Above a tyre rack stands an advertising panel, and this member carries it from one end frame to the other. Positions run from the middle of the rack.

- It rests on two flat round seats, 19 mm in diameter and level with each other, at ±771.5 mm. An upright M6 bolt passes through the middle of each; its head is 10 mm across flats.
- The panel is steel, 1,040 x 255 x 1.5 mm, and weighs 3.1 kg. It stands upright and takes M6 screws at ±160 and ±480 mm, 9.5 mm above its lower edge.
- Wind puts 20 N on the panel, from front or back.
- Sag in the middle: 2 mm at most, so that the sign looks level.
- Used outdoors in rain, and wheeled over paving.
- 2,000 a year.

The bar needs a flat face for the seats and an upright one for the panel. Equal angle has both, as rolled: 30 x 30 x 3 mm in S235, sawn, drilled in a jig and powder-coated. Bar and panel weigh 51 N together, and over 1,543 mm the angle sags about 1.5 mm, even without help from the panel's stiffness. A flat 30 x 3 mm strip lying on the seats would sag over 100 mm.

One leg lies on the seats and the other backs the panel. Both rows of holes are 18 mm from the heel. For the seat bolts this leaves 9 mm between the head's corners and the upright leg. For the screws it lifts the panel's lower edge 8.5 mm above the heel, clear of the angle's 5 mm root radius. All six holes are 6.6 mm, which takes up small errors between the end frames.

At 1,568 mm the bar runs 12.5 mm past each bolt. Its ends slant by 20 degrees.

The part in FreeCAD (millimetres):

```python
"""Sign bar. An equal angle with its heel on the x axis: one leg lies on the seats, the other backs the sign."""

import math

import FreeCAD as App
import Part
from FreeCAD import Vector

TUBE_D = 19
RAIL_L = 1500
STRIP_T = 6
M6_HOLE = 6.6
BAR_LEG, BAR_T = 30, 3  # EN 10056 angle, drawn without its root radius of 5, which the sign clears
BAR_L, BAR_GAUGE, BAR_BEVEL = 1568, 18, 20
SIGN_SCREWS = 4
SIGN_PITCH = 320
SIDES = (-1, 1)
CROSSBAR_X = RAIL_L / 2 + STRIP_T
HOOP_X = CROSSBAR_X + STRIP_T + TUBE_D / 2
SIGN_XS = [(i - (SIGN_SCREWS - 1) / 2) * SIGN_PITCH for i in range(SIGN_SCREWS)]


def prism(points, direction):
    """Closed polygon through the points, extruded along direction."""
    return Part.Face(Part.makePolygon(points + points[:1])).extrude(direction)


top_x = BAR_L / 2 - BAR_LEG * math.tan(math.radians(BAR_BEVEL))

bevelled = prism(
    [
        Vector(x, 0, z)
        for x, z in [(-BAR_L / 2, 0), (BAR_L / 2, 0), (top_x, BAR_LEG), (-top_x, BAR_LEG)]
    ],
    Vector(0, BAR_LEG, 0),
)
hoop_holes = [
    Part.makeCylinder(M6_HOLE / 2, BAR_T, Vector(side * HOOP_X, BAR_GAUGE, 0))
    for side in SIDES
]
sign_holes = [
    Part.makeCylinder(M6_HOLE / 2, BAR_T, Vector(x, 0, BAR_GAUGE), Vector(0, 1, 0))
    for x in SIGN_XS
]

angle = prism(
    [
        Vector(-BAR_L / 2, y, z)
        for y, z in [(0, 0), (BAR_LEG, 0), (BAR_LEG, BAR_T), (BAR_T, BAR_T), (BAR_T, BAR_LEG), (0, BAR_LEG)]
    ],
    Vector(BAR_L, 0, 0),
)

result = angle.common(bevelled).cut(hoop_holes + sign_holes).removeSplitter()
Part.show(result)
```
